This is the swinging member that carries a robot's drive wheel and its gearmotor. Take the wheel axle as the datum, x forward and z up.

The reducer bolts to the inner face: 60 mm pilot, four M6 on a 70 mm circle at 45°. Its 54 mm output flange passes outward to the wheel, whose inner face is 22 mm from the reducer's mounting face. The hinge is a steel boss of 36 mm diameter at (-150, -30). A shock absorber pushes forward on an M12-threaded pin at (-115, 105).

The wheel bears up to 2 kN, on a line 41 mm outside the middle of the hinge, and moves 10 mm up and down. The floor plate lies 62 mm below the axle at rest and mustn't be touched. Dusty warehouse floors; 600 a year.

Three points in one plane, all loaded by forces close to that plane, suit a single flat plate. I cut it from 12 mm S235, weld the boss into a 36.3 mm hole and zinc plate the result. The reducer's pilot is bored, since it sets the axle.

Twelve millimetres leaves 10 to the wheel. The M6 heads take six of that. It also gives the shock pin a full M12 thread without a nut.

The wheel's offset twists the plate: 2,000 × 41 = 82 N m. Beside the pilot hole the plate is about 99 mm high, so the stress is roughly 19 MPa.

The lower edge rises toward the wheel end. With the wheel 10 mm down, that end drops about 11 mm and still clears the floor plate by 3. Two more 6.6 mm holes locate the plate in the welding fixture.

The model, in FreeCAD:

```python
"""Wheel bracket. x is forward and y up; the origin lies on the ground, 100 mm below the wheel axle."""

import math
import FreeCAD as App
import Part
from FreeCAD import Vector

FREE = {3: 3.4, 4: 4.5, 5: 5.5, 6: 6.6, 8: 9, 10: 11, 12: 13.5}
WHEEL_D = 200
AXLE_Z = WHEEL_D / 2
BRACKET_T = 12
FIXTURE_HOLES = [(-55, 80), (-105, 140)]
PIVOT = (-150, 70)
BOSS_D = 36
SHOCK_EYE = (-115, 205)
WHEEL_PILOT = 60
WHEEL_PCD = 70


def sin(angle):
    return math.sin(math.radians(angle))


def cos(angle):
    return math.cos(math.radians(angle))


def circle_of(d, count, start=0):
    return [(d / 2 * cos(start + 360 * k / count), d / 2 * sin(start + 360 * k / count)) for k in range(count)]


def shifted(points, x, y):
    return [(u + x, v + y) for u, v in points]


def holes(d, points):
    return [Part.makeCylinder(d / 2, BRACKET_T + 2, Vector(x, y, -1)) for x, y in points]


def outline(*points):
    """A polygon through (x, y), or (x, y, radius) where the corner is rounded."""
    spots, turns = [Vector(p[0], p[1], 0) for p in points], []
    for k, (here, point) in enumerate(zip(spots, points)):
        a, b = (spots[k - 1] - here).normalize(), (spots[(k + 1) % len(spots)] - here).normalize()
        r, half = point[2] if len(point) > 2 else 0, math.degrees(a.getAngle(b)) / 2
        leg = r * cos(half) / sin(half)
        turns.append((here + a * leg, here + (a + b).normalize() * (r / sin(half) - r), here + b * leg) if r else (here,))
    edges = []
    for turn, following in zip(turns, turns[1:] + turns[:1]):
        if len(turn) > 1:
            edges.append(Part.Arc(*turn).toShape())
        if (turn[-1] - following[0]).Length > 1e-6:
            edges.append(Part.LineSegment(turn[-1], following[0]).toShape())
    return Part.Face(Part.Wire(edges))


(px, pz), (ex, ez) = PIVOT, SHOCK_EYE
bracket = outline((px - 42, pz - 29, 28), (48, AXLE_Z - 46, 30), (48, AXLE_Z + 46, 30), (-55, AXLE_Z + 50, 30), (ex + 16, ez + 19, 16), (ex - 18, ez + 19, 16)).extrude(Vector(0, 0, BRACKET_T))
bracket = bracket.cut(
    holes(WHEEL_PILOT, [(0, AXLE_Z)])
    + holes(FREE[6], shifted(circle_of(WHEEL_PCD, 4, 45), 0, AXLE_Z) + FIXTURE_HOLES)
    + holes(BOSS_D + 0.3, [PIVOT])
    + holes(12, [SHOCK_EYE])
)

result = bracket
Part.show(result)
```
